Over the belt that drives a robot's wrist goes this cover, on the forearm's right side, where it keeps out dust, splashes and fingers. Taking the wrist axis as datum, x toward the tool, the forearm's flat face has M3 threads at (−212, ±30), (−166, 41.5), (−94, 41), (−24, 33.5), (−132, −43), (−54, −41.5) and (23, −26.5) mm. Two pulleys, up to 42 mm across, stand at x = 0 and x = −93 with shaft ends 18 mm above the face, and a foam gasket, 1.5 mm thick and to be squeezed to 1 mm, lies under the rim. The run is 250 a year.

A thin shell with eight screw bosses and an even sealing rim suits injection moulding, and ABS is tough enough for knocks in a workshop.

The rim is an oval about 257 mm long. From it the flank leans inward to a gently crowned face, 22.5 mm above the forearm at its highest. Less the 2.5 mm wall, that leaves 20 mm inside, 2 mm more than the shaft ends need. The crown's 400 mm radius stiffens the large face and drops only about half a millimetre over a pulley's half width.

Each screw sits in a pocket with a 3 mm floor. A 5.6 mm foot below it passes through the gasket and stands on the metal, which sets the squeeze at every screw. The gate is on a flat at the rear edge.

The part in CadQuery (millimetres):

```python
"""Right forearm cover. The wrist axis is at x = 386, z = 0, with x toward the tool and z up, and the forearm's flat face is at y = -40. The cover is drawn for the left side, on a face at y = 40, and mirrored."""

import math
import cadquery as cq

COVER_WALL = 2.5
GASKET = 1
CLEAR = {3: 3.4, 4: 4.5, 5: 5.5, 6: 6.6, 8: 9}


def rod(x, y, z, d, length, end):
    """A cone along y, from the diameter d to the diameter end."""
    return cq.Solid.makeCone(d / 2, end / 2, length, cq.Vector(x, y, z), cq.Vector(0, 1, 0))


SHARP = "sharp"  # marks a corner in an outline


def inset(outline, by):
    """An outline moved inward."""
    points = [cq.Vector(p[0], p[1], 0) for p in outline]
    hand = math.copysign(1, sum(a.cross(b).z for a, b in zip(points, points[1:] + points[:1])))
    out = []
    for k, here in enumerate(points):
        a, b = (here - points[k - 1]).normalized(), (points[(k + 1) % len(points)] - here).normalized()
        mean = (a + b).normalized()
        step = cq.Vector(-mean.y, mean.x, 0) * (hand * by / (mean.dot(a) if SHARP in outline[k] else 1))
        out.append((here.x + step.x, here.y + step.y, *outline[k][2:]))
    return out


def curve(outline, y):
    """The closed wire of an (x, z) outline at y: splines from corner to corner."""
    points = [cq.Vector(p[0], y, p[1]) for p in outline] * 2
    corners = [k for k, p in enumerate(outline) if SHARP in p]
    runs = [points[a:b + 1] for a, b in zip(corners, corners[1:] + [corners[0] + len(outline)])]
    return cq.Wire.assembleEdges([cq.Edge.makeSpline(run) if len(run) > 2 else cq.Edge.makeLine(*run) for run in runs])


def dome(rim, top, y0, y1, lean, wall=0):
    """A cover's flank, from its rim at y0 to the outline top at y1; with wall, the room inside it."""
    rings = []
    for t in (0, 0.25, 0.5, 0.75, 1):
        f = lean * t + (1 - lean) * t ** 2.4
        ring = [(a[0] + (b[0] - a[0]) * f, a[1] + (b[1] - a[1]) * f, *a[2:]) for a, b in zip(rim, top)]
        rings.append(curve(inset(ring, wall * (1 + 0.3 * t)), y0 + (y1 - y0) * t - wall * (0.2 + 0.6 * t)))
    return cq.Workplane(obj=cq.Solid.makeLoft(rings))


ELBOW_FACE = 137
COLLAR_X = ELBOW_FACE + 1
COLLAR_END = 162
PRONG_OUT = 40
OVAL = [(COLLAR_END + 1, 32, SHARP), (190, 42), (225, 47), (290, 46), (350, 40), (392, 33), (413, 22), (420, 0), (418, -20), (406, -33), (375, -41), (330, -47), (260, -48), (200, -44), (COLLAR_END + 1, -32, SHARP)]
OVAL_TOP = [(180, 13, SHARP), (200, 17), (230, 22), (290, 26), (345, 26), (385, 20), (401, 13), (405, 0), (404, -11), (397, -19), (372, -25), (330, -28), (260, -25), (203, -18), (180, -13, SHARP)]
OVAL_CROWN, OVAL_ROUND = 62.5, 400
OVAL_SCREWS = [(174, 30), (220, 41.5), (292, 41), (362, 33.5), (174, -30), (254, -43), (332, -41.5), (409, -26.5)]
OVAL_POCKETS = (7, 9, 11, 11, 7, 11, 11, 11)
SCREW_POCKET, SCREW_FLOOR = 7, 3  # the room that a head needs; a larger pocket grows toward the rim
SCREW_FOOT = 5.6  # under each boss it reaches through the gasket, and sets the squeeze
GATE_PAD, GATE_PROUD = (10, 1.8), 0.2  # where a cover is gated
OVAL_GATE = (OVAL[0][0], 0)


def gate_pad(gate, face):
    """The flat on a rim where the gate is cut off."""
    wide, high = GATE_PAD
    return (
        cq.Workplane("XY")
        .box(1.2 + GATE_PROUD, high, wide, centered=(False, False, True))
        .translate((gate[0] - GATE_PROUD, face + GASKET, gate[1]))
    )


def toward(edge, x, z, step=0.05):
    """The direction from (x, z) to the nearest point of a rim, as the slope of the distance to it."""
    def gap(x, z):
        return cq.Vertex.makeVertex(x, 0, z).distance(edge)

    return cq.Vector(gap(x - step, z) - gap(x + step, z), 0, gap(x, z - step) - gap(x, z + step)).normalized()


def crown(wall):
    """The solid under the crowned face."""
    ridge = cq.Plane((COLLAR_X, OVAL_CROWN - OVAL_ROUND, 0), xDir=(0, -1, 0), normal=(1, 0, 0))
    return cq.Workplane(ridge).circle(OVAL_ROUND - wall).extrude(320)


def make_left_forearm_cover():
    """A crowned shell with a pocket for each screw, the room inside it, and its feet."""
    seat, edge, wells = PRONG_OUT + GASKET, curve(OVAL, 0), []
    for (x, z), d in zip(OVAL_SCREWS, OVAL_POCKETS):
        at = cq.Vector(x, 0, z)
        if d > SCREW_POCKET:
            at = at + toward(edge, x, z) * ((d - SCREW_POCKET) / 2)
        wells.append((at, d))

    outside = dome(OVAL, OVAL_TOP, seat, OVAL_CROWN + 0.5, 0.3).intersect(crown(0))
    outside = outside.union(gate_pad(OVAL_GATE, PRONG_OUT))
    room = dome(OVAL, OVAL_TOP, seat, OVAL_CROWN + 0.5, 0.3, COVER_WALL).intersect(crown(COVER_WALL))
    for at, d in wells:
        outside = outside.cut(rod(at.x, seat + SCREW_FLOOR, at.z, d, 30, d + 13))
        room = room.cut(rod(at.x, PRONG_OUT - 2, at.z, d + 2, 36, d + 17))

    for x, z in OVAL_SCREWS:
        outside = outside.union(rod(x, PRONG_OUT, z, SCREW_FOOT, GASKET + 0.5, SCREW_FOOT + 0.1))

    holes = (
        cq.Workplane("ZX", origin=(0, PRONG_OUT - 1, 0))
        .pushPoints([(z, x) for x, z in OVAL_SCREWS])
        .circle(CLEAR[3] / 2)
        .extrude(GASKET + SCREW_FLOOR + 1)
    )
    return outside.cut(room).cut(holes)


result = make_left_forearm_cover().mirror("XZ")
```
